- Pocket wrench's handle and fixed jaw: 10 N m, rain, sweat; 1,500 a year.
- Datum (mm): x from drive axis, y from base, z from back.
- Moving jaw: closes at y 85, x -27.5 to 13.5; travels 20. Shank 13.92 wide, z 2.06 to 9.94, with a 4.88 neck to z 11.5. Below y 66 it narrows to the neck, but a 13.92 tail, up to z 6.44, runs to y 32.
- Jaw's stop: 3.8 screw head behind the tail, x -4.5, y 39 when closed.
- Wheel: 9 diameter, z 8.5. With washers up to 8.5 across it fills y 43.5 to 57.5, pushing up with 1.73 kN. Its M4 rod reaches y 30.
- Cover: x -24 to -9.9, y 0 to 74.5, from z 6.2; swings on a 4.95 journal at (-19.5, 4.5).
- Under it: two 4 x 28 hexagon bits. The base drives one.
- Glass stud and cord: 4 mm.

The body has to guide the jaw closely and hold the wheel against 1.73 kN, in a part that lives with sweat. I mill it from titanium grade 2 plate and tumble it.

The guide is a T-slot 14 mm wide, 0.04 mm clear of each flank, over a 2 mm floor. It has two steps. The high one stops at y 59.5, so metal is left above the window as two shoulders for the wheel's washer. They offer about 15 mm2: 1730 / 15 = 115 MPa, against a yield of 275 MPa. The low step runs on to y 25 for the tail. Both end in the cutter's radius.

A slot in the back lets the stop's head travel 20 mm. The cover lies over a shelf at z 6, deep enough to sink the 4 mm bits in slots 5 mm wide. Their tips lie over a deeper well, so a press there tips them out. The base has a broached socket, 4.05 mm across flats.

CAD program (CadQuery, mm):

```python
"""Body."""

import cadquery as cq
from math import cos, radians, sin, tan

THICK = 12
BEVEL, RIM, POCKET_DEPTH, POCKET_R = 1.2, 0.25, 0.5, 1.1
NOSE_X, HEEL_X, LEFT_X, GRIP_HALF = -27.5, 13.5, -24, 9.5
HEAD_Y, FACE_Y, TOP_Y = 75, 85, 95
CHIN_Y, NOSE_Y, SLOPE = 79.5, 89, 30
CORNER_R, INSIDE_R = 1.5, 2.2
NICK, NICK_R = 1.6, 1.3  # where the chin meets the panel's corner; its root is round
RISE = tan(radians(SLOPE))
FIELD_H = 5
CHIN_FIELD = (-14, -4.2, 78.2)
FLOOR_Z = 2
TAIL_Z = 6.5
LIP_Z = 10
TEE_W = 14
TAIL_Y = 32
TEE_ENDS = {TAIL_Z: TAIL_Y - TEE_W / 2, LIP_Z: 59.5}  # roof: end of the T-slot's two steps; the upper leaves the wheel's seat
NECK_W = 5
ROOT_R = 2.2
STROKE = 20
WINDOW_W, WINDOW_Y0, WINDOW_Y1, WINDOW_R = 11, 43.5, 57.5, 1.4
SLOT_W, SLOT_Y = 5.2, 29
STOP_X, STOP_Y, STOP_SLOT_W, STOP_SPARE = -4.5, 39, 4.4, 0.5
STOP_HEAD = (3.8, 2)
ZERO_Y = 60
TICK_DEPTH = 0.2
TICKS = [(1, 1.7), (5, 2.4)]  # pitch, length
NOTCH_X, NOTCH_W, NOTCH_DEPTH = -24.5, 3.3, 2.8
VIAL_L, VIAL_W, VIAL_DEPTH = 7, 1.6, 1.5
CHIN_VIAL = (-19.7, 80.2)
STEP_X, STEP_Y, LUG_DEPTH, LUG_R = 3.5, 26, 3.5, 3
EYE_X, EYE_Y, EYE_D = 6, 5, 4.2
BREAKER_D = 4
BREAKER_IN, BREAKER_LEAD, BREAKER_TIGHT, REAM_STOCK = 4.5, 0.5, 0.03, 0.2
SOCKET_X, SOCKET_AF, SOCKET_DEPTH, SOCKET_PILOT = -5.8, 4.05, 6, 7.5  # the magnet lies below the hexagon's floor
PANEL_X = -9.9
PANEL_R = 2.5
SHELF_Z, WASHER_T = 6, 0.2
PANEL_Z = SHELF_Z + WASHER_T
PANEL_MID = (LEFT_X + PANEL_X) / 2
PIVOT = (-19.5, 4.5)
PIVOT_D = 5
PIVOT_BORE, PIVOT_SEAT, PIVOT_RIM = 7.3, 2.1, 0.6
GLIDE, GLIDE_D, GLIDE_TIGHT = (PANEL_MID, 71.5), 3, 0.1  # a ball in the shelf carries the panel's free end
PIN_D = 3
PIN_TIGHT = 0.02
TRACK_R = 6.3
PIN = (PIVOT[0], PIVOT[1] + TRACK_R)
BIT_L = 28
BIT_Z = 1.9
TRAY_W, TRAY_PITCH, TRAY_Y, TRAY_END, WELL_Y, WELL_Z = 5, 6, 21, 52, 39, 1
BIT_XS = (PANEL_MID - TRAY_PITCH / 2, PANEL_MID + TRAY_PITCH / 2)
BIT_MAGNET, CATCH_MAGNET, GLUE_GAP = (4, 1), (6, 3), 0.1
BIT_MAGNET_Y, CATCH = 30, (PANEL_MID, 66)
BIT_SEAT, CATCH_SEAT = 1.1, 3.2  # depths, with room for glue and the magnets' tolerance
HEAD = [(GRIP_HALF, 0, LUG_R), (GRIP_HALF, HEAD_Y, INSIDE_R), (HEEL_X, HEAD_Y, 0), (HEEL_X, FACE_Y, 0),
        (NOSE_X, FACE_Y, 0), (NOSE_X, CHIN_Y, CORNER_R)]
NICK_Y = CHIN_Y - (LEFT_X + NICK - NOSE_X)
BODY_BACK = [*HEAD, (LEFT_X + NICK, NICK_Y, NICK_R), (LEFT_X, NICK_Y - NICK, CORNER_R), (LEFT_X, 0, PANEL_R)]
LEDGE = [(NOSE_X + CHIN_Y - HEAD_Y, HEAD_Y, 0), (-GRIP_HALF, HEAD_Y, INSIDE_R), (-GRIP_HALF, 0, CORNER_R)]
BODY_FRONT = [*HEAD, *LEDGE]
JAW_HEAD = [(HEEL_X, FACE_Y, 0), (HEEL_X, TOP_Y, CORNER_R), (NOSE_X + (TOP_Y - NOSE_Y) / RISE, TOP_Y, CORNER_R),
            (NOSE_X, NOSE_Y, CORNER_R), (NOSE_X, FACE_Y, 0)]


def box(x0, y0, x1, y1, r):
    return [(x0, y0, r), (x1, y0, r), (x1, y1, r), (x0, y1, r)]


def pocket(*corners):
    return [(x, y, POCKET_R) for x, y in corners]


def field(x0, x1, y, left, right):
    """A pocket whose two ends rise at these angles."""
    return pocket((x0, y), (x1, y), *[(x + FIELD_H / tan(radians(a)), y + FIELD_H) for x, a in ((x1, right), (x0, left))])


def stem(width, y0, r=0):
    """The jaw's head with a stem that reaches down to y0."""
    half = width / 2
    return [*JAW_HEAD, (-half, FACE_Y, ROOT_R), (-half, y0, r), (half, y0, r), (half, FACE_Y, ROOT_R)]


def corner_step(y, r, past=9):
    """A step in the lanyard corner, open to the side and to the base."""
    return [(STEP_X + past, y + past * RISE, 0), (STEP_X, y, r), (STEP_X, -LUG_R, 0), (STEP_X + past, -LUG_R, 0)]


CHIN_POCKET = field(*CHIN_FIELD, left=135, right=90)
WINDOW = box(-WINDOW_W / 2, WINDOW_Y0, WINDOW_W / 2, WINDOW_Y1, WINDOW_R)
GRIP_STEP = corner_step(STEP_Y, INSIDE_R)
LUG_STEP = corner_step(EYE_Y + (EYE_X - STEP_X) * RISE, EYE_X - STEP_X)
WELL = box(BIT_XS[0] - TRAY_W / 2, WELL_Y, BIT_XS[1] + TRAY_W / 2, TRAY_END, INSIDE_R)
STOP_Y0, STOP_Y1 = STOP_Y - STOP_HEAD[0] / 2 - STOP_SPARE, STOP_Y + STOP_HEAD[0] / 2 + STROKE


def prism(corners, z, height):
    """A prism on an outline with rounded corners, from z upwards."""
    points = [cq.Vector(x, y, 0) for x, y, _ in corners]
    outline = cq.Workplane("XY", origin=(0, 0, z))
    for i, corner in enumerate(points):
        r = corners[i][2]
        back = (points[i - 1] - corner).normalized()
        ahead = (points[(i + 1) % len(points)] - corner).normalized()
        half = back.getAngle(ahead) / 2
        start = corner + back * (r / tan(half))
        outline = outline.lineTo(start.x, start.y) if i else outline.moveTo(start.x, start.y)
        if r:
            middle = corner + (back + ahead).normalized() * (r / sin(half) - r)
            end = corner + ahead * (r / tan(half))
            outline = outline.threePointArc((middle.x, middle.y), (end.x, end.y))
    return outline.close().extrude(height)


def slot(x, y0, y1, width, z0, z1):
    """A round-ended slot along y."""
    return cq.Workplane("XY", origin=(x, (y0 + y1) / 2, z0)).slot2D(y1 - y0, width, 90).extrude(z1 - z0)


def drill(points, z, diameter, depth):
    """Round holes that go down from height z."""
    return cq.Workplane("XY", origin=(0, 0, z)).pushPoints(points).circle(diameter / 2).extrude(-depth)


def engrave(part, x, ys, z, length):
    """Lines of a 90 degree section that run along x."""
    vees = cq.Workplane("YZ", origin=(x, 0, 0))
    for y in ys:
        vees = vees.polyline([(y, z - TICK_DEPTH), (y + TICK_DEPTH, z), (y - TICK_DEPTH, z)]).close()
    return part.cut(vees.extrude(length))


def sink(part, z, corners):
    """A shallow pocket with a chamfered rim in the face at height z."""
    xs, ys = [c[0] for c in corners], [c[1] for c in corners]
    rim = cq.selectors.BoxSelector((min(xs) - 0.01, min(ys) - 0.01, z - 0.01), (max(xs) + 0.01, max(ys) + 0.01, z + 0.01))
    return part.cut(prism(corners, z - POCKET_DEPTH, 2 * POCKET_DEPTH)).edges(rim).chamfer(RIM)


def vial_seat(part, z, at, angle):
    x, y = at
    reach = VIAL_L / 2 - 0.5  # the seat lies aslant
    rim = cq.selectors.BoxSelector((x - reach, y - reach, z - 0.1), (x + reach, y + reach, z + 0.1), boundingbox=True)
    seat = cq.Workplane("XY", origin=(x, y, z)).slot2D(VIAL_L, VIAL_W, angle).extrude(-VIAL_DEPTH)
    return part.cut(seat).edges(rim).chamfer(RIM)


body = prism(BODY_BACK, 0, SHELF_Z).union(prism(BODY_FRONT, SHELF_Z, THICK - SHELF_Z))
# All edges of both faces, but for the gripping face's
body = body.faces("<Z or >Z").edges().filter(lambda e: abs(e.Center().y - FACE_Y) > 0.01).chamfer(BEVEL)

# Neck of the guide, wheel window and rod slot, under one chamfer with the gripping face
body = (
    body.cut(prism(stem(NECK_W, WINDOW_Y0), FLOOR_Z, THICK).union(prism(WINDOW, FLOOR_Z, THICK)))
    .cut(slot(0, SLOT_Y, WINDOW_Y0 + SLOT_W, SLOT_W, FLOOR_Z, THICK))
)
body = (
    body.faces().filter(lambda f: abs(f.normalAt().z) < 0.01)
    .edges().filter(lambda e: min(abs(e.Center().z), abs(e.Center().z - THICK)) < 1e-4)
    .chamfer(RIM)
)

# T-slot with its flared mouth, and the stop screw's slot
for z, y in TEE_ENDS.items():
    body = body.cut(slot(0, y, TOP_Y, TEE_W, FLOOR_Z, z))
body = body.cut(prism(stem(TEE_W, HEAD_Y), FLOOR_Z, LIP_Z - FLOOR_Z))
body = body.cut(slot(STOP_X, STOP_Y0, STOP_Y1, STOP_SLOT_W, 0, FLOOR_Z))

# Cap notch and lanyard eye
body = body.cut(slot(NOTCH_X, FACE_Y - NOTCH_DEPTH, FACE_Y + NOTCH_DEPTH, NOTCH_W, 0, THICK))
body = body.cut(drill([(EYE_X, EYE_Y)], THICK, EYE_D, THICK))

# Pocket, and steps in both faces
body = sink(body, THICK, CHIN_POCKET)
for z in (0, THICK):
    body = sink(body, z, GRIP_STEP)
    body = body.cut(prism(LUG_STEP, z - LUG_DEPTH, 2 * LUG_DEPTH))

# Vial seat and caliper ticks
body = vial_seat(body, THICK, CHIN_VIAL, -45)
for pitch, length in TICKS:
    body = engrave(body, NECK_W / 2, range(ZERO_Y, ZERO_Y + STROKE + 1, pitch), THICK, length)

# Bit tray and magnet seats
for x in BIT_XS:
    body = body.cut(slot(x, TRAY_Y, TRAY_Y + BIT_L, TRAY_W, BIT_Z, BIT_Z + SHELF_Z))
body = body.cut(prism(WELL, WELL_Z, SHELF_Z))
body = body.cut(drill([(x, BIT_MAGNET_Y) for x in BIT_XS], BIT_Z, BIT_MAGNET[0] + GLUE_GAP, BIT_SEAT))
body = body.cut(drill([CATCH], SHELF_Z, CATCH_MAGNET[0] + GLUE_GAP, CATCH_SEAT))

# Glide ball, stop pin and pivot
body = body.cut(drill([GLIDE], PANEL_Z, GLIDE_D - GLIDE_TIGHT, GLIDE_D))
body = body.cut(drill([PIN], THICK, PIN_D - PIN_TIGHT, THICK))
pivot = (
    cq.Workplane("XZ", origin=(*PIVOT, 0))
    .polyline([
        (0, 0), (PIVOT_BORE / 2 + PIVOT_RIM, 0), (PIVOT_BORE / 2, PIVOT_RIM), (PIVOT_BORE / 2, PIVOT_SEAT),
        (PIVOT_D / 2, PIVOT_SEAT), (PIVOT_D / 2, SHELF_Z), (0, SHELF_Z),
    ])
    .close()
    .revolve(360, (0, 0, 0), (0, 1, 0))
)
body = body.cut(pivot)

# Breaker seat and bit socket, from the base
base = cq.Workplane("XZ", origin=(0, 0, THICK / 2))
body = (
    body.cut(base.circle((BREAKER_D - REAM_STOCK) / 2).extrude(-BREAKER_IN))
    .cut(base.circle((BREAKER_D - BREAKER_TIGHT) / 2).extrude(-(BREAKER_IN - BREAKER_LEAD)))
)
socket = cq.Workplane("XZ", origin=(SOCKET_X, 0, THICK / 2))
socket_r = SOCKET_AF / 2 / cos(radians(30))
hexagon = [(socket_r * cos(radians(a)), socket_r * sin(radians(a))) for a in range(30, 390, 60)]
body = (
    body.cut(socket.circle((BIT_MAGNET[0] + GLUE_GAP) / 2).extrude(-SOCKET_PILOT))
    .cut(socket.polyline(hexagon).close().extrude(-SOCKET_DEPTH))
)

result = body
```
